A drone's front leg ends in a welded spigot, which has to be bolted under the frame. Datum: midway between two M5 threads in the frame, which are 64 mm apart; x runs outboard, square to the line between them.

1. The frame's underside is flat, 90 mm wide, and reaches from x -15 to x 50. At x 38, 33 mm to the foot's side, the arm hinge's nut stands out of it on a 20 mm washer.
2. The spigot is a 25 x 4 mm tube of 6061. Its axis meets the piece's lower face at x 14, 3 mm to one side, sloping 35° from upright. It has two 2 mm pins, 21 mm apart across the slope, to place it.
3. On landing the foot pushes up with 511 N at x 117, 29 mm to the same side.
4. The same piece must serve left and right.
5. Spray, mud. 2,000 a year.

It is a flat plate, laser cut from 5 mm 6061, the same alloy as the spigot so that they weld. The two 2.1 mm pin holes are drilled, as they are too small to laser cleanly through 5 mm.

The foot pushes outside the plate, so the plate rocks on its outer edge and the screws hold it down. I bring that edge out to x 40. The two screws then share 511 N x 77/40 = 1.0 kN, little for M5. Nearer the screws the edge would load them more.

The plate is 82 mm wide at the screws and narrows to 30 mm at the edge, which leaves 1.3 mm to the hinge's washer. Just outboard of the spigot it is about 56 mm wide, and the edge's push bends it to roughly 83 MPa if it spreads evenly. The foot stands to one side, so one corner takes more. Welded 6061 yields near 110, so 5 mm needs a drop test.

The outline is the same on both sides of its middle and the two pin holes go right through. Turned over, the plate serves the other side of the craft.

The model, in CadQuery:

```python
"""Front leg plate, as it lies on the left. The origin is on its lower face, 38 mm outboard of the brief's datum; +y is the foot's side."""

from math import cos, radians, sin
import cadquery as cq

ROTOR_X, ROTOR_Y, ARM_Z = 548, 550, 447
FRONT_SWEEP = -35  # arm heading, from the cross axis
FRONT_REACH = 495  # hinge to rotor
DECK_T = 3
FRAME_H = 50
FLOOR_Z = ARM_Z - FRAME_H / 2
UNDER_Z = FLOOR_Z - DECK_T
CLEAR = {3: 3.4, 4: 4.5, 5: 5.5, 6: 6.6, 8: 9}  # ISO 273 medium
FORK_SCREWS = [(-38, 32), (-38, -32)]
TRACK = 448
HOOP_LEAN = 14.5
LEG_R = 100
LEG_RAKE, KNEE_Y = 58, -318  # front
TOE = 56
SPIGOT_D = 25
SPIGOT_WALL = 4
FOOT_T = 5
FRONT_FOOT = [(-48, -41), (-24, -41), (2, -15), (2, 15), (-24, 41), (-48, 41)]
FOOT_PIN = (2, 8)  # two spring pins place and clock each spigot for welding
COLLAR_D = 58
UP = (0, 0, 1)
SIDES = (1, -1)
TIP = cq.Location((ROTOR_X, -ROTOR_Y, ARM_Z)) * cq.Location((0, 0, 0), UP, FRONT_SWEEP)
ROOT = TIP * cq.Location((-FRONT_REACH, 0, 0))


def point(place, xyz=(0, 0, 0)):
    return cq.Vector((place * cq.Location(xyz)).toTuple()[0])


def leg_run():
    """From the bend to the underside of the foot plate."""
    rise = (UNDER_Z - FOOT_T - COLLAR_D / 2) / cos(radians(HOOP_LEAN))
    return (rise - LEG_R * (1 + cos(radians(LEG_RAKE)))) / sin(radians(LEG_RAKE))


def leg_top():
    """In the leg's own frame: z up the leg, x square to its hoop."""
    bend = cq.Location((TOE, LEG_R, 0)) * cq.Location((0, 0, 0), UP, 180 - LEG_RAKE)
    return bend * cq.Location(cq.Plane(origin=(leg_run(), -LEG_R, 0), xDir=UP, normal=(1, 0, 0)))


def leg_place():
    up = cq.Vector(-sin(radians(HOOP_LEAN)), 0, cos(radians(HOOP_LEAN)))
    forward = cq.Vector(0, -1, 0)
    return cq.Location(cq.Plane(origin=(TRACK / 2, KNEE_Y + TOE, COLLAR_D / 2), xDir=forward, normal=forward.cross(up)))


def spigot_mitre():
    """The foot plate's upward direction, in the leg spigot's own frame."""
    place = (leg_place() * leg_top()).inverse
    return point(place, UP) - point(place)


def spigot_pins():
    """Where the two pins stand on the mitre's short axis."""
    across = spigot_mitre().cross(cq.Vector(UP)).normalized()
    return [(across * (way * (SPIGOT_D - SPIGOT_WALL) / 2)).toTuple() for way in SIDES]


def foot_holes():
    top = ROOT.inverse * leg_place() * leg_top()
    return [point(top, pin).toTuple()[:2] for pin in spigot_pins()]


result = (
    cq.Workplane("XY")
    .polyline(FRONT_FOOT)
    .close()
    .extrude(FOOT_T)
    .edges("|Z")
    .fillet(6)
    .faces(">Z")
    .workplane(origin=(0, 0, 0))
    .pushPoints(FORK_SCREWS)
    .hole(CLEAR[5])
    .faces(">Z")
    .workplane(origin=(0, 0, 0))
    .pushPoints(foot_holes())
    .hole(FOOT_PIN[0] + 0.1)
)
```
